People stand close to the front of a granite measuring table whose lower front edge runs straight and square, 255 mm above the floor, just where shins and trolleys hit it. Cover at least 1.8 m of that edge with something that softens a knock for both the leg and the stone; it may reach up to 80 mm up the front face and 80 mm in under the slab, must stay put without holes in the granite, and is needed 30 times a year. A safety laser scanner hangs under the slab, its middle 1372 mm from the base's left side as seen from the front; its round hood, 94 mm across, starts 3 mm below the stone and 53 mm behind the front face, and must stay clear.

Shins need something soft, and a granite edge needs something that spreads a blow before it chips. A foam angle does both. It is bought as a profile and cut to 2010 mm, so it needs no tool of its own at 30 a year.

The foam is 10 mm thick. Its inside corner sits on the stone's edge, and each arm covers 55 mm of stone, one on the front face and one underneath. Those two faces give 2 x 55 x 2010 = 221,000 mm² for adhesive, so the granite stays undrilled.

With a straight edge, the arm under the slab would run 2 mm into the laser scanner's hood. That arm's free edge therefore has a notch 50 mm wide and 5 mm deep, which leaves 3 mm of air in front of the hood; with the guard's left end 525 mm from the base's left side, the notch's middle lies 847 mm from that end. A knife cuts the notch, and its edges stay square.

The outer corner, which takes the knocks, has a 10 mm radius, so the foam keeps its full thickness round the edge. The outer corners of the free ends are rounded to 4 mm, so that a shoe or a cleaning cloth doesn't catch and peel them off.

The model, in build123d:

```python
"""Lower edge guard, drawn upside down: the arm that goes under the slab lies on top.
The origin lies on the stone's edge, at the guard's right end as seen from the front once it is fitted."""

from build123d import *

RIGHT, BACK, UP = Vector(1, 0, 0), Vector(0, 1, 0), Vector(0, 0, 1)
GUARD_T = 10
LOW_GUARD = 55
GUARD_L = 2010
NOTCH_X, NOTCH_W, NOTCH_DEPTH = 1163, 50, 5  # for the scanner's hood; its middle, from the guard's right end


def outline(points):
    return Face(Wire.make_polygon([Vector(p) for p in points]))


def rounded(face, radius, points=None):
    """The face with its corners, or those nearest to the points, rounded."""
    corners = face.vertices()
    return face.fillet_2d(radius, [corners.sort_by_distance(Vector(p))[0] for p in points] if points else corners)


def prism(face, axis, span, mode=Mode.ADD):
    """A section drawn in (y, z), (x, z) or (x, y), run along x, y or z over span."""
    plane, way = {"x": (Plane.YZ, RIGHT), "y": (Plane.XZ, BACK), "z": (Plane.XY, UP)}[axis]
    extrude(Pos(way * span[0]) * (plane * face), span[1] - span[0], dir=way, mode=mode)


leg = LOW_GUARD + GUARD_T

t = GUARD_T
section = outline([(0, 0), (leg - t, 0), (leg - t, t), (-t, t), (-t, t - leg), (0, t - leg)])
with BuildPart() as guard:
    prism(rounded(rounded(section, t, [(-t, t)]), 4, [(leg - t, t), (-t, t - leg)]), "x", (0, GUARD_L))
    left, right, floor = NOTCH_X + NOTCH_W / 2, NOTCH_X - NOTCH_W / 2, leg - t - NOTCH_DEPTH
    prism(outline([(right, floor), (left, floor), (left, leg), (right, leg)]), "z", (0, t), Mode.SUBTRACT)

result = guard.part
```
